The rear of a bedside cabinet must be closed, and the case kept from leaning sideways. The assembler works through the open rear until the end, so this piece goes on last.

Heights are from the floor, x from the middle.

- The sides have rebates at the rear, 5 mm deep, with their shoulders 356 mm apart.
- Three cross pieces lie flush with the rebates' floor: z 81 to 101, z 574 to 594 and z 832 to 858. All are solid wood and can take screws.
- The top board's underside is at z 858.
- Two wall straps are held by 4 mm screws at x -90 and 90, z 845, which pass through this piece into the wood behind.
- The piece itself may not stand out behind the sides.
- Humidity changes with the seasons; the piece may not buckle or split.
- 1,200 a year, and it is seen inside the open book space.

A thin sheet that keeps its size is what this needs, so I use 4 mm plywood, sawn square from stock sheet. In a 5 mm rebate it lies 1 mm below the sides' rear edges. A solid board of this width would swell by several millimetres and buckle between its screws.

It measures 355 x 776.5 mm, which leaves 0.5 mm at each side and under the top, so it drops in without trimming.

Nine countersunk 3 mm screws hold it, three to each cross piece, at x -140, 0 and 140. The wide spacing lets each row resist turning, so the sheet ties the three cross pieces together and stops the case leaning. No screws go into the sides.

Two plain 4.5 mm holes let the strap screws through, so the straps pull on the solid wood and not on the sheet. It is stained, because it shows behind the books.

CAD program (OpenSCAD, mm):

```openscad
// Back.

$fn = 96;

HEIGHT = 880;
INNER = 336;
BOARD = 20;
GAP = 1;
GLUE_ROOM = 0.5;
TOP_T = 22;
SIDE_TOP = HEIGHT - TOP_T;
SHELF_Z = 574;
BACK_T = 4;
BACK_LAP = 10;
RAIL_H = 26;
RAIL_Z = SIDE_TOP - RAIL_H / 2;
BASE_TOP = 80;
FLOOR_Z = BASE_TOP + GAP;
CLEAR_3 = 3.4;
CLEAR_4 = 4.5;
BACK_SCREWS = [-140, 0, 140];
BACK_ROWS = [FLOOR_Z + BOARD / 2, SHELF_Z + BOARD / 2, RAIL_Z];
STRAPS = [-90, 90];

EPS = 0.01;

// The rear face: local z points out of it, along Y
module rear(x, z) {
    translate([x, BACK_T, z])
        rotate([-90, 0, 0])
            children();
}

module hole(d) {
    translate([0, 0, -BACK_T - EPS])
        cylinder(h = BACK_T + 2 * EPS, d = d);
}

// Through hole with a 90 degree countersink
module csk_hole(d, csk_d) {
    hole(d);
    translate([0, 0, -csk_d / 2])
        cylinder(h = csk_d / 2 + EPS, r1 = 0, r2 = csk_d / 2 + EPS);
}

module back() {
    width = INNER + 2 * (BACK_LAP - GLUE_ROOM);

    difference() {
        translate([-width / 2, 0, FLOOR_Z])
            cube([width, BACK_T, SIDE_TOP - GLUE_ROOM - FLOOR_Z]);

        // Clearance holes for countersunk wood screws
        for (x = BACK_SCREWS, z = BACK_ROWS)
            rear(x, z) csk_hole(CLEAR_3, 2 * 3);

        for (x = STRAPS)
            rear(x, RAIL_Z) hole(CLEAR_4);
    }
}

back();
```
